Between a motor's frame and its terminal box we need a seal against dust and splashing water, one per motor, 6,000 a year.

Take the centre of the joint as datum, x along the motor. The frame's flat seat is 46 mm wide and about 100 mm long; the box is 96 mm square. Four round metal stops, 7 mm across, stand at x ±34, y ±16 and hold the faces 1.6 mm apart. The screws run through them. Six winding leads pass through a window in both parts, centred at x 35.5, 14 mm along by 18 mm across, corner radius 4.5. The leads must not chafe on its metal edges. The seat can get warm, and a little oil may reach it.

Nitrile rubber stands oil and warmth, and a flat shape needs only a steel-rule die. With 2 mm sheet and a 1.6 mm gap the rubber is squeezed by a fifth, set by the stops and not by the fitter.

The seal is a closed band, 94 by 47 mm outside, that runs round all four stops, so the screw holes lie inside the sealed area. Its inner corners have a 3.7 mm radius and fit round the stops with 0.2 mm of play, which locates the gasket without holes or glue.

A second ring surrounds the window and joins the band. Its opening is 12 by 16 mm, 1 mm smaller than the metal on every side, so the leads touch rubber first.

The part in build123d (millimetres):

```python
"""Base gasket. A band that the box's stops locate; its lip round the window keeps the leads off the metal."""

from build123d import *

PAD_W = 46
BOX_W = 96
GASKET_T = 2
GASKET_WEB = 4.5
BASE_STOP_D = 7
GROMMET = 1
BASE_SCREWS = [(x, y) for x in (-34, 34) for y in (-16, 16)]
WINDOW_X, WINDOW_L, WINDOW_W, WINDOW_CORNER = 35.5, 14, 18, 4.5

(x, y), room = BASE_SCREWS[-1], BASE_STOP_D + 0.4
with BuildPart() as gasket:
    with BuildSketch():
        RectangleRounded(BOX_W - 2, PAD_W + 1, 3)
        RectangleRounded(2 * x + room, 2 * y + room, room / 2, mode=Mode.SUBTRACT)
        with Locations((WINDOW_X, 0)):
            RectangleRounded(WINDOW_L + GASKET_WEB, WINDOW_W + GASKET_WEB, WINDOW_CORNER)
            RectangleRounded(WINDOW_L - 2 * GROMMET, WINDOW_W - 2 * GROMMET, WINDOW_CORNER - GROMMET, mode=Mode.SUBTRACT)
    extrude(amount=GASKET_T)

result = gasket.part
```
